- Covers a floor robot's right drive wheel and its swing arm, holds the arm down and anchors its spring.
- Datum: robot's centre on the floor; x right, y forward, z up.
- Chassis floor: top z 23. Deck above: z 74.
- Tyre: radius 35, x 108.5 to 126.5, axle at y 0, z 35 when up.
- Arm: pivot y 60.2, z 37; 60.2 mm to the axle; x 128 to 146; end radius 19 round the axle. It drops 30° and needs both stops.
- Pivot journals: radius 14 at x 125 to 128, radius 4 at x 146.6 to 149.5. Chassis saddles, 31.6 and 15.6 mm wide at the foot, form the lower halves of their bearings.
- Spring lever: 27 mm long, x 142 to 146, rises from the pivot leaning 15° forward. The spring runs to the rear at x 144, z 63, with 20 N.
- A plunger switch must sense the arm from above, at (134.5, 60.2), where a cam on the arm's round end rises 1.4 mm as the arm drops. The switch's 2.2 mm screw stands 14 mm behind.
- Chassis holes for 2.9 mm thread-forming screws from below: (116, -44), (137, 85) and (159, 25).
- 13 N up at the tyre; hair, grit. 100,000 a year.

One ABS moulding does all four jobs: cover, upper bearing halves, stops and spring anchor. Its notched walls drop over the saddles, so the arm is laid in and shut in without loose bearing caps, and the mould needs no slides.

The wheel arch has 1.7 mm of room round the tyre. As the arm drops 30° the axle moves 9 mm forward, so the arch's front leg spreads by 15°. The arch ends at z 73.7, just under the deck.

The roof's underside at z 54 is the upper stop: the arm's 19 mm end meets it with the axle at z 35. The lower stop is the rear end of the lever's slot, at y 49.8.

The spring post is 6.4 mm thick and rises from the 2.2 mm roof, with ribs at its foot. The spring pulls 6.9 mm above the roof: 138 N mm on a section of 25 mm³ gives 5.5 MPa, low enough for a lasting load on ABS. Three ears take screws from below.

CAD program (build123d, mm):

```python
"""Right wheel housing."""

import math
from build123d import *

DRAFT = 0.6
SLOPE = math.tan(math.radians(DRAFT))
WALL = 2.2
PILOT = 2.4
BOSS = 6.4
SMALL_PILOT = 1.8
SMALL_BOSS = 5


def polar(radius, angle, centre=(0, 0)):
    return centre[0] + radius * math.cos(math.radians(angle)), centre[1] + radius * math.sin(math.radians(angle))


FLOOR_TOP = 23
DECK_TOP = 76
BOSS_TOP = 29
WHEEL_STAGES = [(0.5, 12, 32), (0.5, 13, 35), (0.8, 12, 33), (0.8, 12, 36)]
CASE_TOP = 14


def shafts(stages):
    """The distances of a train's shafts from its motor."""
    steps = [module * (pinion + wheel) / 2 for module, pinion, wheel in stages]
    return [sum(steps[:k]) for k in range(len(steps) + 1)]


TYRE_R = 35
WHEEL_SHAFTS = shafts(WHEEL_STAGES)
ARM, ARM_X, ARM_ENDS, ARM_DROP = WHEEL_SHAFTS[-1], 128, (15, 19), 30
PIVOT_Z = 37
ARM_TILT = math.degrees(math.asin((PIVOT_Z - TYRE_R) / ARM))
PIVOT_Y = ARM * math.cos(math.radians(ARM_TILT))
SLEEVE_R = 14
TRUNNION_R = 4
LEVER, LEVER_ENDS, LEVER_LEAN, LEVER_TOP = 27, (7, 4.5), 17, 18
HOUSING_X, HOUSING_Y, ROOF_Z = (106.8, 127.4, 147), (-21, 77), TYRE_R + ARM_ENDS[1]
SADDLES = [(HOUSING_X[1] - WALL, SLEEVE_R, 32), (HOUSING_X[2], TRUNNION_R, 16)]  # x, radius, width
HOUSING_SCREWS, HOUSING_EAR = [(116, -44), (137, 85), (159, 25)], 4.2
SPRING_POST = (144, -19)
SPRING_NECK = (4.8, 62.4, 63.8)
DROP_SWITCH = (134.5, PIVOT_Y)
DROP_SWITCH_SCREW = 14


def rect(x0, x1, y0, y1, radius=0):
    with BuildSketch() as sketch:
        with Locations(((x0 + x1) / 2, (y0 + y1) / 2)):
            if radius:
                RectangleRounded(abs(x1 - x0), abs(y1 - y0), radius)
            else:
                Rectangle(abs(x1 - x0), abs(y1 - y0))
    return sketch.sketch


def disc(radius, at=(0, 0)):
    with BuildSketch() as sketch:
        with Locations(at):
            Circle(radius)
    return sketch.sketch


def outline(*corners):
    """A polygon of corners (x, y), or (x, y, radius) where one is rounded."""
    points = [corner[:2] for corner in corners]
    area = sum(a[0] * b[1] - b[0] * a[1] for a, b in zip(points, points[1:] + points[:1]))
    with BuildSketch() as sketch:
        Polygon(*(points if area > 0 else points[::-1]), align=None)
        for x, y, *radius in corners:
            if radius and radius[0]:
                fillet(sketch.vertices().sort_by_distance((x, y, 0))[0], radius[0])
    return sketch.sketch


def lobe(start, r0, end, r1):
    """Two circles and the tangents between them."""
    way = math.degrees(math.atan2(end[1] - start[1], end[0] - start[0]))
    spread = math.degrees(math.acos((r0 - r1) / math.dist(start, end)))
    with BuildSketch() as sketch:
        with BuildLine():
            far = ThreePointArc(*(polar(r1, way + turn, end) for turn in (-spread, 0, spread)))
            near = ThreePointArc(*(polar(r0, way + turn, start) for turn in (spread, 180, -spread)))
            Line(far @ 1, near @ 0)
            Line(near @ 1, far @ 0)
        make_face()
    return sketch.sketch


def arch(centre, radius, foot, front=2, back=2):
    """A round top whose two legs spread by those angles down to the foot."""
    with BuildSketch() as sketch:
        with BuildLine():
            top = ThreePointArc(*(polar(radius, angle, centre) for angle in (front, 90, 180 - back)))
            a, b = top @ 0, top @ 1
            Polyline(b, (b.X - (b.Y - foot) * math.tan(math.radians(back)), foot), (a.X + (a.Y - foot) * math.tan(math.radians(front)), foot), a)
        make_face()
    return sketch.sketch


def prism(sketch, start, end, draft=DRAFT, on=Plane.XY):
    """The solid of a sketch drawn at start, narrowing by the draft on its way to end."""
    base, way = on.offset(start), on.z_dir * math.copysign(1, end - start)
    solids = [Solid.extrude(base * face, way * abs(end - start)) for face in sketch.faces()]
    if draft:
        walls = lambda solid: [face for face in solid.faces() if abs(face.normal_at().dot(way)) < 0.5]
        solids = [solid.draft(walls(solid), Plane(base.origin, z_dir=way), draft) for solid in solids]
    return Part(solids)


def pad(sketch, start, end, draft=DRAFT, on=Plane.XY, within=None, mode=Mode.ADD):
    solid = prism(sketch, start, end, draft, on)
    add(solid & within if within else solid, mode=mode)


def pocket(sketch, start, end, draft=DRAFT, on=Plane.XY, within=None):
    pad(sketch, start, end, draft, on, within, Mode.SUBTRACT)


def plate(sketch, start, end, on=Plane.XY):
    pad(sketch, start, end, 0, on)


def cut(sketch, start, end, on=Plane.XY):
    pocket(sketch, start, end, 0, on)


def bore(diameter, start, end, on=Plane.XY, at=(0, 0)):
    cut(disc(diameter / 2, at), start, end, on)


def boss(foot, top, through, small=False):
    """A screw boss, with its pilot hole from the top to the height given."""
    pad(disc((SMALL_BOSS if small else BOSS) / 2), foot, top)
    pocket(disc((SMALL_PILOT if small else PILOT) / 2 + 0.04), top, through)


ACROSS = Plane.YZ  # sketches in (y, z), extruded along x


def saddle_notch(radius, width):
    """The notch in a housing's wall: the chassis' saddle fills its foot, and its round top is the upper half of the bearing."""
    lean = (PIVOT_Z - FLOOR_TOP) * SLOPE
    return disc(radius + 0.15, (PIVOT_Y, PIVOT_Z)) + outline(*((PIVOT_Y + y, z) for y,
        z in ((-width / 2, FLOOR_TOP), (width / 2, FLOOR_TOP), (width / 2 - lean, PIVOT_Z), (lean - width / 2, PIVOT_Z))))


inner, middle, outer = HOUSING_X
roof = ROOF_Z + WALL
# The spring lever meets the rear end of its slot when the wheel has dropped
edge = math.radians(ARM_DROP + ARM_TILT - LEVER_LEAN) - math.asin((LEVER_ENDS[0] - LEVER_ENDS[1]) / LEVER)
stop = PIVOT_Y - (roof - PIVOT_Z) * math.tan(edge) - LEVER_ENDS[0] / math.cos(edge)
with BuildPart() as part:
    pad(arch((0, TYRE_R), TYRE_R + 3.7, FLOOR_TOP, front=15), 100, 135, 0, ACROSS,
        within=prism(rect(inner - WALL, middle + 3.1, -60, 60), FLOOR_TOP, DECK_TOP))
    pad(rect(middle - WALL, outer + WALL, HOUSING_Y[0] - WALL, HOUSING_Y[1] + WALL, 2.5), FLOOR_TOP, roof)
    for (x, y), root in zip(HOUSING_SCREWS, ((116, -36), (137, 76), (146, 25))):
        pad(lobe((x, y), HOUSING_EAR, root, 5), FLOOR_TOP, FLOOR_TOP + 3)
    pocket(arch((0, TYRE_R), TYRE_R + 1.7, FLOOR_TOP, front=15), 100, 135, 0, ACROSS, within=prism(rect(inner, middle + 1, -60, 60), FLOOR_TOP, DECK_TOP))
    pocket(rect(middle, outer, *HOUSING_Y), FLOOR_TOP, ROOF_Z)
    for x, radius, width in SADDLES:
        cut(saddle_notch(radius, width), x - 1, x + WALL + 1, ACROSS)
    with Locations(*HOUSING_SCREWS):
        boss(FLOOR_TOP + 3, BOSS_TOP + 1, FLOOR_TOP)
    cut(rect(ARM_X + CASE_TOP - 0.8, ARM_X + LEVER_TOP + 0.5, stop, PIVOT_Y + 13), ROOF_Z, roof)
    with Locations(SPRING_POST):
        plate(rect(-0.8, 0.8, 0, 40) + rect(-16, 0, -0.8, 0.8), roof, roof + 2.6)
        # The spring's hook lies round the neck, under a washer
        neck, shoulder, top = SPRING_NECK
        pad(disc(BOSS / 2), roof, shoulder)
        plate(disc(neck / 2), shoulder, top)
        pocket(disc(PILOT / 2 + 0.04), top, ROOF_Z)
    with Locations(DROP_SWITCH):
        bore(4, ROOF_Z, roof)
        with Locations((0, -DROP_SWITCH_SCREW)):
            boss(roof, roof + 5, ROOF_Z, small=True)

result = part.part
```
